A side-scan sonar array of 160 g looks sideways and 25° down from a recess in a survey vehicle's thin belly skin. Two supports, 200 mm apart, tie each array through the skin to an upright beam inside; design that support, 24 a year. Take as datum the point where the array's M5 screw leaves the skin's inner face. The beam's flat side is upright and lies 20.4 mm inboard of it, with two holes for M5 screws 17.8 and 29.8 mm higher up. The skin's wall leans outward by 25° from the vertical as it rises, and curves away from about 9 mm above the datum. The array's screw enters square to the skin. A snatch of three times its weight puts about 2.4 N on each support, in sea water. The same support should fit both sides of the vehicle.

The support has to turn an upright face into one that leans 25°, with threads in both. That is a flat profile, so I rout it from 16 mm acetal plate, which holds threads and doesn't corrode.

The sloping face backs the skin, so the array's screw clamps array, skin and wedge together and doesn't bend the skin. Above the slope the outer side runs straight up, clear of the skin's curve. The body is 45 mm high, 16.5 mm deep at the foot and 25.4 mm at the top.

The array's M5 thread is 16 mm deep, square to the slope. The beam's two screws enter from the back, 15 mm deep, where the wedge is deepest. The array's hole ends more than 5 mm below the lower one, so they don't meet.

All threads lie in the middle of the thickness. Turned over, the wedge therefore fits the other side. The 2.4 N load settles nothing.

The part in build123d (millimetres):

```python
"""Array wedge. It stands on the side of the upright beam (the stringer), behind the wall of the recess: an array's screw clamps array and skin to it.
x runs outboard from the vehicle's middle, y up from the ground it stands on, and z through the wedge's thickness. The brief's datum lies at (171.4, 45.2, 8)."""

import math
from build123d import *

WALL = 2.9
STRINGER_X = 145
STRINGER_T = 12
ARRAY_AT = (174, 110, 44)
ARRAY_DIP = 25
RECESS_Z = 56
WEDGE_T, WEDGE_Z, WEDGE_SCREW_Z = 16, (37, 82), (63, 75)
PITCH = {3: 0.5, 4: 0.7, 5: 0.8, 6: 1.0, 8: 1.25, 10: 1.5}
UP = (0, 0, 1)
UNDER = (Align.CENTER, Align.CENTER, Align.MAX)


def seat(at, out=UP):
    """A place on a face: z points out of it."""
    return Plane(tuple(at), z_dir=tuple(out)).location


def bore(places, d, depth):
    with Locations(*places):
        Cylinder(d / 2, depth, align=UNDER, mode=Mode.SUBTRACT)


def tap(places, d, depth):
    """Blind threads, drilled three pitches deeper."""
    bore(places, d, depth)
    bore(places, round(d - PITCH[d], 1), depth + 3 * PITCH[d])


def outline(points):
    """A sketch region through corners, whichever way round they run."""
    area = sum(a[0] * b[1] - a[1] * b[0] for a, b in zip(points, [*points[1:], points[0]]))
    Polygon(*(points if area > 0 else points[::-1]), align=None)


(x, _, z), (low, high), back = ARRAY_AT, WEDGE_Z, STRINGER_X + STRINGER_T / 2
face = Pos(x, z, WEDGE_T / 2) * Rot(0, 0, -ARRAY_DIP) * seat((-WALL, 0, 0), (1, 0, 0))
slope = lambda up: (face.position.X + (up - face.position.Y) * math.tan(math.radians(ARRAY_DIP)), up)
with BuildPart() as wedge:
    with BuildSketch():
        outline([(back, low), slope(low), slope(RECESS_Z), (slope(RECESS_Z)[0], high), (back, high)])
    extrude(amount=WEDGE_T)
    tap([face], 5, 16)
    tap([seat((back, up, WEDGE_T / 2), (-1, 0, 0)) for up in WEDGE_SCREW_Z], 5, 15)

result = wedge.part
```
